Inside a toy robot's shell of three circuit boards, a fourth stands across. It holds the snaps of a 9 V battery and sets the angle of the two side boards.

Datum: on the middle line, where this board's middle plane crosses the top board's mid-thickness. Sizes in mm.

- The top board is 1.6 thick, and this board leans 17° from square to it. Plated slot, 5.6 x 2.6, at the datum.
- The side boards are 1.6 thick. Their inner faces lie 13.0 either side at the datum and open by 0.50 per mm downward; they meet this board 19° off square. Slots of the same size are centred 18.8 out and 9.8 down.
- Two snaps with 2.9 shanks and 8 flanges, 12.7 apart, 9.8 down.
- The slots are soldered from outside.
- It passes 9 V and 0.45 A through a surface-mounted fuse.
- The floor lies about 21 below the datum; keep 2 clear.
- Quantity: 4,000 a year.

A routed FR4 board, 1.6 mm thick, makes the frame and the battery's wiring in one piece. Its flanks follow the side boards, 26.4 mm apart at the top and 40.8 mm at the foot, so pushing the sides against them sets their angle. The foot ends 15.5 mm below the datum, well clear of the floor.

Three tabs pass right through the neighbours' slots, so solder can grip both faces. The top one is 3.6 mm wide. The side ones are 3.2 mm, because they cross at a greater slant and their corners would otherwise come within about 0.02 mm of the slot's round ends in laminate 10% over thickness. Each side tab stands square to its flank.

A router leaves a radius in inner corners, which would hold the shoulders off. Round reliefs of 1.2 mm at each tab's root let them seat. The snaps' shanks get 3.0 mm holes, and a 0.5 mm via serves the fuse.

CAD program (CadQuery, mm):

```python
"""Battery board. y points up, z toward the battery; the front face lies on z = 0, so the brief's datum is at z = 0.8."""

import cadquery as cq
from math import atan2, cos, degrees, radians, sin

LEFT, RIGHT = -1, 1
SIDES = (LEFT, RIGHT)
BOARD = 1.6
TAPER = 13  # each seam to the middle line
FLARE = 30  # side boards, outward from square
NOSE_HALF = 5.7
VIA_HOLE = 0.5
SNAP_PITCH = 12.7
SNAP_HOLE = 3
CROSS_X = 33.6
CROSS_LEAN = 17  # lets the battery pass under a part that hangs from the top board
CROSS_DEPTH = 15.5
CROSS_CORNER = 0.5
SNAP_DROP = 9.8
TAB_WIDTH = 3.6  # its slanted corners clear the slot in the thickest laminate
SIDE_TAB_WIDTH = 3.2  # likewise, at a greater slant
TAB_RELIEF = 1.2  # lets the shoulders seat
SIDE_SLOT_DROP = 10.4
FUSE_VIA_AT = (-12.4, -4.2)
SEAM_START = cq.Vector(0, -NOSE_HALF, -BOARD)  # left seam; the boards meet at their inner edges
ALONG = cq.Vector(cos(radians(TAPER)), -sin(radians(TAPER)), 0)
LEVEL_OUT = cq.Vector(-sin(radians(TAPER)), -cos(radians(TAPER)), 0)
DOWN = LEVEL_OUT * sin(radians(FLARE)) - cq.Vector(0, 0, cos(radians(FLARE)))
OUT = LEVEL_OUT * cos(radians(FLARE)) + cq.Vector(0, 0, sin(radians(FLARE)))


def across(v, side):
    """A point or direction of the left side, for either side."""
    return cq.Vector(v.x, -side * v.y, v.z)


def on_side(u, v, out=0.0, side=LEFT):
    """A point of a side board: along the seam, down from it, out from the inner face."""
    return across(SEAM_START + ALONG * u + DOWN * v + OUT * out, side)


CROSS = cq.Plane(
    origin=(CROSS_X, 0, -BOARD / 2),
    xDir=(0, 1, 0),
    normal=(cos(radians(CROSS_LEAN)), 0, -sin(radians(CROSS_LEAN))),
)
CROSS_SKEW = BOARD / 2 * abs(CROSS.zDir.dot(OUT))
CROSS_SHOULDER = -BOARD / 2 * (1 + sin(radians(CROSS_LEAN))) / cos(radians(CROSS_LEAN))
SIDE_SLOT_AT = (
    (CROSS.origin - on_side(0, SIDE_SLOT_DROP, BOARD / 2)).dot(CROSS.zDir) / ALONG.dot(CROSS.zDir),
    SIDE_SLOT_DROP,
)
SIDE_TAB_WAY = (OUT - CROSS.zDir * OUT.dot(CROSS.zDir)).normalized()
SNAP_SPOTS = [(side * SNAP_PITCH / 2, -SNAP_DROP) for side in SIDES]  # plus on the left


def cross_half(y):
    """Half the battery board's width: its flanks set the flare of the side boards."""
    return ((CROSS.origin + CROSS.yDir * y - SEAM_START).dot(OUT) + CROSS_SKEW) / OUT.y


def tab_ends():
    """The battery board's top, left and right tab: its end, the angle at which it points, its length and width. Each passes right through its board."""
    reach = (BOARD / 2 + CROSS_SKEW) / SIDE_TAB_WAY.dot(OUT)
    end = CROSS.toLocalCoords(on_side(*SIDE_SLOT_AT, BOARD / 2) + SIDE_TAB_WAY * reach)
    turn = degrees(atan2(SIDE_TAB_WAY.dot(CROSS.yDir), SIDE_TAB_WAY.dot(CROSS.xDir)))
    return [
        ((0, -CROSS_SHOULDER), 90, -2 * CROSS_SHOULDER, TAB_WIDTH),
        ((end.x, end.y), turn, 2 * reach, SIDE_TAB_WIDTH),
        ((-end.x, end.y), 180 - turn, 2 * reach, SIDE_TAB_WIDTH),
    ]


top, foot = cross_half(CROSS_SHOULDER), cross_half(-CROSS_DEPTH)
outline = (
    cq.Sketch()
    .polygon([
        (top, CROSS_SHOULDER),
        (-top, CROSS_SHOULDER),
        (-foot, -CROSS_DEPTH),
        (foot, -CROSS_DEPTH),
        (top, CROSS_SHOULDER),
    ])
    .vertices()
    .fillet(CROSS_CORNER)
    .reset()
)
for (x, y), turn, length, width in tab_ends():
    tip = cq.Location(cq.Vector(x, y, 0), cq.Vector(0, 0, 1), turn)
    middle = tip * cq.Location(cq.Vector(-(length + TAB_RELIEF) / 2, 0, 0))
    reliefs = [
        tip * cq.Location(cq.Vector(-length, side * (width + TAB_RELIEF) / 2, 0))
        for side in SIDES
    ]
    outline = (
        outline.push([middle])
        .rect(length + TAB_RELIEF, width)
        .reset()
        .clean()
        .push(reliefs)
        .circle(TAB_RELIEF / 2, mode="s")
        .reset()
    )

result = (
    cq.Workplane("XY")
    .placeSketch(outline)
    .extrude(BOARD)
    .faces(">Z")
    .workplane(origin=(0, 0, BOARD))
    .pushPoints(SNAP_SPOTS)
    .hole(SNAP_HOLE)
    .pushPoints([FUSE_VIA_AT])
    .hole(VIA_HOLE)
)
```
